The same clear cover closes a light window in a drone's nose and another in its tail, so 200,000 a year are needed.

Take the front face of the lamp board as zero, the window's centre as origin, and measure outward, in mm. The window is 19.2 x 4.8 with nearly round ends. The wall round it is curved in plan, with a radius of 88 outside. Its outer face is at 2.95 in the middle. Its inner face is at 1.75 there and at 1.05 at x ±11.

The board, 27 x 9, slides down behind the cover after the cover is in place, and then stays put. It carries two lamps at x ±6.2, which need 1 mm of free depth, also on their way down. The cover must not fall out or be pushed in by a finger. It sees knocks, dust and 0 to 40 °C.

The board can hold the cover, so there is no need for glue that might cloud it. A flange of 22 x 7 x 1 mm is larger than the window. Its ends meet the curved wall inside with 0.05 mm of play, and the board closes in behind it.

A 19 x 4.6 mm plug fills the window with 0.1 mm of play all round. Its face has the wall's 88 mm radius and ends about 0.1 mm inside the surface, where it is less likely to be scraped.

The back is hollowed 1.3 mm deep for the lamps. Since they arrive from above, the upper side of the flange is cut away over their whole path. That leaves a U-shaped flange, which still bears at both ends. Clear polycarbonate takes the knocks better than acrylic, and the shape moulds with a plain two-part tool.

CAD program (CadQuery, mm):

```python
"""Light cover. A clear cup that fills the window. Z points outward from the lamp board's face, and Y points down."""

import cadquery as cq

DRAFT = 1
NOSE = [(0, 63.2, 88), (19, 60.6, 7), (23.8, 26.5, 18)]
LIGHT_WINDOW = (19, 4.6)
LIGHT_FLANGE = (22, 7, 1)
LIGHT_SEAT = 59.95
LIGHT_FACE = 61.8


def centred(w, h, r):
    return cq.Sketch().rect(w, h).vertices().fillet(r)


def stadium(w, h):
    return centred(w, h, h / 2 - 0.2)


depth = LIGHT_FACE - LIGHT_SEAT + LIGHT_FLANGE[2]
x = LIGHT_WINDOW[0] / 2 - 1.2

flange = cq.Workplane("XY").placeSketch(centred(*LIGHT_FLANGE[:2], 1.5)).extrude(LIGHT_FLANGE[2])
window = (
    cq.Workplane("XY", origin=(0, 0, LIGHT_FLANGE[2]))
    .placeSketch(stadium(*LIGHT_WINDOW))
    .extrude(depth - LIGHT_FLANGE[2], taper=DRAFT)
)
nose = (
    cq.Workplane("XZ", origin=(0, 0, depth - NOSE[0][2]))
    .circle(NOSE[0][2])
    .extrude(LIGHT_FLANGE[1], both=True)
)
pocket = (
    cq.Workplane("XY")
    .placeSketch(centred(2 * x, LIGHT_WINDOW[1] - 2, 1))
    .extrude(LIGHT_FLANGE[2] + 0.3, taper=DRAFT)
)
# the lamps slide in from above
slide = (
    cq.Workplane("XY")
    .center(0, -LIGHT_FLANGE[1] / 2)
    .rect(2 * (x + 0.1), LIGHT_FLANGE[1])
    .extrude(LIGHT_FLANGE[2])
)

result = flange.union(window).intersect(nose).cut(pocket).cut(slide)
```
